Please draw the piece that carries one spray nozzle under a drone's boom.

The boom is a level laminate tube, 18 mm outside with a 1.5 mm wall; its axis is the datum. The nozzle hangs below, square to the boom, on a stainless M8 stud 15 mm long. Its shoulder must stop 5 mm short of your piece, because a 4 mm thin nut goes between them: the nozzle is turned into line first and then locked.

The fitter slides it along the boom and tilts it about the tube, 21 degrees from plumb in our case, and it must then stay put against hose tugs and vibration. The tube has no hole at this place and must not be crushed. Everything is wet with pesticide in use. We build 400 a year.

Position and tilt are both set by the fitter, so I use a split clamp with a plain 18.1 mm bore and no locating pin. It is milled from 6061-T6, 15 mm along the boom and 42 x 33 mm in outline, with large rounds. It is then anodised, because bare aluminium wet with pesticide would corrode round the stainless stud.

The slit is on one side only, 2 mm wide, and an M3 screw 18 mm from the boom's axis closes it. The rest of the ring stays whole, and its thin top acts as the spring.

Below the bore there are 12 mm of metal for the M8 thread. With the 5 mm left for the nut, 10 mm of the stud is engaged, and its end stays clear of the boom.

An M5 thread from the top takes a set screw that bears lightly on the tube as a second guard against turning. The wall there is only 3 mm, so a round boss adds another 3 mm of thread. This screw and the M3 screw go in with medium thread-locker, because a screw that bears only lightly would soon shake loose. Both ends of the bore have a lead-in, so that the clamp slides on without scraping the laminate.

The model, in build123d:

```python
"""Nozzle holder."""

from math import hypot
from build123d import *

CLEAR = {3: 3.4, 4: 4.5, 5: 5.5}
LEAD_IN = 0.5
SLIP = 0.1
LEG_D = 18
LEG_SEAT = LEG_D + SLIP
HOLDER_T, HOLDER_X, HOLDER_Z, HOLDER_R, HOLDER_BOSS, HOLDER_PINCH = 15, (-18, 24), (-21, 12), 9, (13, 3), 18
NOZZLE_M = 8
LOW = (Align.CENTER, Align.CENTER, Align.MIN)
HIGH = (Align.CENTER, Align.CENTER, Align.MAX)


def near(vertices, *points):
    """The corners of a sketch that lie nearest to these points."""
    return [min(vertices, key=lambda v: hypot(v.X - x, v.Y - y)) for x, y in points]


def socket(d, depth, lead=LEAD_IN):
    """The room of a bore with its lead-in: mouth on z = 0, floor at -depth."""
    with BuildPart() as room:
        with BuildSketch(Plane.XZ):
            Polygon((0, 0), (0, -depth), (d / 2, -depth), (d / 2, -lead), (d / 2 + lead, 0), align=None)
        revolve(axis=Axis.Z)
    return room.part


def pinch_hole(near_side, far_side, m=3):
    """The room of a screw along Z: clear above z = 0, tapped below."""
    with BuildPart() as room:
        Cylinder(CLEAR[m] / 2, near_side, align=LOW)
        Cylinder(m / 2, far_side, align=HIGH)
    return room.part


bore = LEG_SEAT

with BuildPart() as holder:
    with BuildSketch(Plane.XZ) as outline:
        with Locations((sum(HOLDER_X) / 2, sum(HOLDER_Z) / 2)):
            Rectangle(HOLDER_X[1] - HOLDER_X[0], HOLDER_Z[1] - HOLDER_Z[0])
        fillet(near(outline.vertices(), *[(x, HOLDER_Z[0]) for x in HOLDER_X], (HOLDER_X[0], HOLDER_Z[1])), HOLDER_R)
        fillet(near(outline.vertices(), (HOLDER_X[1], HOLDER_Z[1])), 2)
        Circle(bore / 2, mode=Mode.SUBTRACT)
        Rectangle(HOLDER_X[1], 2, align=(Align.MIN, Align.CENTER), mode=Mode.SUBTRACT)
    extrude(amount=HOLDER_T / 2, both=True)
    with Locations(*[Plane((0, s * HOLDER_T / 2, 0), z_dir=(0, s, 0)) for s in (1, -1)]):
        add(socket(bore, 2 * LEAD_IN), mode=Mode.SUBTRACT)
    with Locations((0, 0, HOLDER_Z[1])):
        Cylinder(HOLDER_BOSS[0] / 2, HOLDER_BOSS[1], align=LOW)
    Cylinder(5 / 2, HOLDER_X[1], align=LOW, mode=Mode.SUBTRACT)
    Cylinder(NOZZLE_M / 2, HOLDER_X[1], align=HIGH, mode=Mode.SUBTRACT)
    with Locations((HOLDER_PINCH, 0, 0)):
        add(pinch_hole(HOLDER_X[1], HOLDER_X[1]), mode=Mode.SUBTRACT)

result = holder.part
```
